The front of a robot cell is closed by two clear panes that slide past each other by hand. This part guides them, one along their lower and one along their upper edges. Datum: the middle of the part's length and width.

- Each pane is 8 mm thick, 1,010 long and weighs 9 kg. Their middle planes lie 9 mm either side of the centreline.
- On the face toward its neighbour, each pane has a groove 6 high and 3 deep, centred 12.5 mm above its lower edge and 10 mm below its upper edge. A pushed pane must not come out.
- The part lies on a rail 40 mm wide with an 8 mm slot along its middle, between posts 2,000 mm apart.
- Two lock pins of 6 mm rise through it at (16, -9) and (-16, 9).
- Dry hall, 10 to 35 °C.
- 24 a year.

The shape is the same over two metres, so I saw it from an extruded aluminium track and only drill it. At 1,999 mm it leaves 0.5 mm at each post, and at 30 mm wide it stays within the rail.

Two grooves 8.8 wide and 12 deep give an 8 mm pane 0.4 mm on each side. To keep a pushed pane in, the central wall carries a rib at the mouth of each groove, 2.5 wide and 2 high. It reaches 2.1 mm past the pane's face into the pane's own groove.

Four M4 countersunk screws go down through the central wall into the rail's slot, where neither pane runs over them. Two holes of 6.2 let the lock pins through. The same piece serves above and below. It is anodised.

The model, in OpenSCAD:

```openscad
// Front track. Its underside, on the rail, is z = 0. rear stays false: true would give the longer track of the cell's rear window, which is screwed on sideways.

$fn = 96;
eps = 0.01;

// M4 screws
M = 4;
PITCH = 0.7;
CLEAR = 4.5;

P = 40;
WIDTH = 2080;
SPAN = WIDTH - 2 * P;
TRACK_W = 30;
TRACK_H = 21;
GROOVE_W = 8.8;
GROOVE_DEEP = 12;
GROOVE_AT = 9;
TRACK_SCREWS = [-800, -270, 270, 800];
TRACK_STOP = 20;
END_PLATE_SCREWS = [5.5, 15];  // heights
PANE_W = 1010;
TRACK_RIB = [2.5, 2];  // reach, thickness
LOCK_PIN = 6;
LOCK_SCREW_X = 40;
LOCK_GAP = 3;
SIDES = [-1, 1];
LOCK_PINS = [for (side = SIDES)
    [side * (PANE_W - SPAN / 2 + LOCK_PIN / 2 + LOCK_GAP), -side * GROOVE_AT]];
TRACK_FLOOR = TRACK_H - GROOVE_DEEP;

rear = false;

// The hole tools go down from z = 0.

// Through hole.
module drill(d, depth) {
    translate([0, 0, -depth - eps])
        cylinder(h = depth + 2 * eps, d = d);
}

// Tapped blind hole; its core hole is four pitches deeper.
module tap(depth, point = 140) {
    core = (M - PITCH) / 2;
    end = depth + 4 * PITCH;
    rotate_extrude()
        polygon([
            [0, -end - core / tan(point / 2)], [core, -end], [core, -depth],
            [M / 2, -depth], [M / 2, eps], [0, eps]
        ]);
}

// Countersunk through hole.
module countersink(depth) {
    rim = 1.12 * M;  // ISO 10642
    rotate_extrude()
        polygon([
            [0, -depth - eps], [CLEAR / 2, -depth - eps],
            [CLEAR / 2, CLEAR / 2 - rim], [rim + eps, eps], [0, eps]
        ]);
}

module track_section() {
    reach = TRACK_RIB[0];
    thick = TRACK_RIB[1];
    outer = GROOVE_AT + GROOVE_W / 2;
    inner = GROOVE_AT - GROOVE_W / 2;
    half = [
        [TRACK_W / 2, 0], [TRACK_W / 2, TRACK_H],
        [outer, TRACK_H], [outer, TRACK_FLOOR],
        [inner, TRACK_FLOOR], [inner, TRACK_H - thick],
        [inner + reach, TRACK_H - thick], [inner + reach, TRACK_H]
    ];
    polygon(concat(half, [for (i = [len(half) - 1 : -1 : 0]) [-half[i][0], half[i][1]]]));
}

module track() {
    difference() {
        rotate([90, 0, 90])
            linear_extrude(height = 2 * (SPAN / 2 + (rear ? TRACK_STOP : -0.5)), center = true)
                track_section();

        for (pin = LOCK_PINS)
            translate([pin[0], pin[1], TRACK_H])
                drill(LOCK_PIN + 0.2, TRACK_H);

        if (rear) {
            for (x = TRACK_SCREWS)
                translate([x, TRACK_W / 2, TRACK_FLOOR / 2])
                    rotate([-90, 0, 0])
                        drill(CLEAR, TRACK_W);
            for (side = SIDES) {
                translate([side * LOCK_SCREW_X, 0, 0])
                    rotate([180, 0, 0])
                        tap(11);
                for (z = END_PLATE_SCREWS)
                    translate([side * (SPAN / 2 + TRACK_STOP), 0, z])
                        rotate([0, side * 90, 0])
                            tap(14);
            }
        } else {
            for (x = TRACK_SCREWS)
                translate([x, 0, TRACK_H])
                    countersink(TRACK_H);
        }
    }
}

track();
```
